We need the loose half of a clamp that fixes a rover's right front wheel assembly to its suspension tube. The tube is 30 mm across with a 3 mm wall; its front end is the datum. The fixed half is printed plastic, 23 mm deep from the tube's centre plane and 66 mm high. From 14.3 mm in front of the datum forward it fills the full width of 46 mm, so the loose half must end short of that. Two 6 mm cables leave the tube's open end through a window in the fixed half. M4 bolts pass through both at 2, 22, 42 and 62 mm from the datum, 21 mm above and below the tube's centre line. A 12 mm hole crosses the tube at 42 mm, 2.4° off the bolts' direction, rising toward the loose half.

The joint must resist 60 N m of twist about the tube, and 320 N acting across it 62 mm in front of its end. A turning fork passes 50 mm below the centre line. One is made a year.

Twist is the hard load. Printed plastic creeps, so I hold the eight M4 bolts to about 500 N each, which is 10 MPa under a 9 mm washer. Two halves pressed on by 4,000 N then hold roughly 0.2 × 8,000 × 0.015 = 24 N m by friction.

The rest goes through pegs. This half carries one, 11.5 mm across, that enters the tube's 12 mm hole, and the fixed half can carry its twin. The remaining 36 N m, taken at the middle of the tube's wall, puts 1,330 N on each, about 13 MPa of shear, which a test must confirm.

The piece is PETG, printed on its flat outer face so that the bore lies open upward. It is 110 mm long, starting 14 mm in front of the tube's end, and 66 mm high, and its end tapers along the tube. The split face stands 0.4 mm back from the centre plane, so tightening always grips the tube. Ahead of the tube's end the bore narrows to 24 mm and forms a shoulder.

CAD program (CadQuery, mm):

```python
"""Right tube clamp."""

import cadquery as cq

WHEEL_R = 103
CORNER_X = 385
FRONT_Y = -438
ROCKER_Y, ROCKER_Z = -108, 370
CLEAR = {3: 3.4, 4: 4.5, 5: 5.5, 6: 6.6}
NOSE_L = 23
HUB_FACE = 34
FORK_TOP = 155
TOWER_Z = WHEEL_R + FORK_TOP + HUB_FACE - NOSE_L
KNUCKLE_W, KNUCKLE_H, KNUCKLE_Z, KNUCKLE_NOSE, CLAMP_FROM, CLAMP_GAP = 46, 66, 33, 128, 48, 0.8
KNUCKLE_BOLTS = [(64 + 20 * k, z) for k in range(4) for z in (-21, 21)]
TUBE_D, TUBE_WALL, TUBE_X, TUBE_END, PEG_AT, PEG_D = 30, 3, 315, 62, 104, 12
X, Z = cq.Vector(1, 0, 0), cq.Vector(0, 0, 1)

TUBE_ROOT = cq.Vector(TUBE_X, ROCKER_Y, ROCKER_Z)
FRONT_LEG = TUBE_ROOT - cq.Vector(CORNER_X, FRONT_Y, TOWER_Z + KNUCKLE_Z)
KNUCKLE = cq.Plane((0, 0, KNUCKLE_Z), FRONT_LEG, FRONT_LEG.cross(Z).cross(FRONT_LEG))
FRONT_TUBE = cq.Plane((0, 0, KNUCKLE_Z), FRONT_LEG, FRONT_LEG.cross(X).cross(FRONT_LEG))


def rounded(width, height, radius):
    return cq.Sketch().rect(width, height).vertices().fillet(radius).reset()


def knuckle():
    """Both halves of the clamp as one block; x runs up the tube from the wheel's steering axis, 62 mm in front of the tube's end."""
    sections = [
        rounded(width, height, radius)
        .faces()
        .val()
        .outerWire()
        .moved(cq.Plane.named("YZ", (KNUCKLE_NOSE + along, 0, 0)).location)
        for along, width, height, radius in ((0, KNUCKLE_W, KNUCKLE_H, 7), (10, 45, 63, 10), (21, 42, 53, 14), (30, 36, 38, 17))
    ]
    # Solid.makeLoft spaces the sections by chord length, Workplane.loft evenly
    nose = cq.Workplane(obj=cq.Solid.makeLoft(sections))
    tube = cq.Workplane("YZ", origin=(TUBE_END, 0, 0)).circle(TUBE_D / 2).extrude(KNUCKLE_NOSE)
    cables = cq.Workplane("YZ", origin=(TUBE_END, 0, 0)).circle(TUBE_D / 2 - TUBE_WALL).extrude(-21)
    bolts = cq.Workplane("XZ").pushPoints(KNUCKLE_BOLTS).circle(CLEAR[4] / 2).extrude(KNUCKLE_W, both=True)

    # pegs clock the tube
    across = cq.Vector(0, FRONT_TUBE.zDir.dot(KNUCKLE.yDir), FRONT_TUBE.zDir.dot(KNUCKLE.zDir))
    peg = (
        cq.Workplane(cq.Plane(cq.Vector(PEG_AT, 0, 0) + across * (TUBE_D / 2), X, across))
        .cylinder(2 * TUBE_WALL + 4, PEG_D / 2 - 0.25)
        .edges("%CIRCLE")
        .chamfer(1)
    )

    return (
        cq.Workplane("YZ", origin=(20, 0, 0))
        .placeSketch(rounded(KNUCKLE_W, KNUCKLE_H, 7))
        .extrude(KNUCKLE_NOSE - 20)
        .union(nose)
        .cut(tube)
        .cut(cables)
        .cut(bolts)
        .union(peg)
    )


def make_left_tube_clamp():
    half = (
        cq.Workplane("XY")
        .box(2 * KNUCKLE_NOSE, KNUCKLE_W, 2 * KNUCKLE_H, centered=(False, False, True))
        .translate((CLAMP_FROM, -CLAMP_GAP / 2 - KNUCKLE_W, 0))
    )
    return knuckle().intersect(half)


piece = make_left_tube_clamp()

result = piece.mirror("XZ")
```
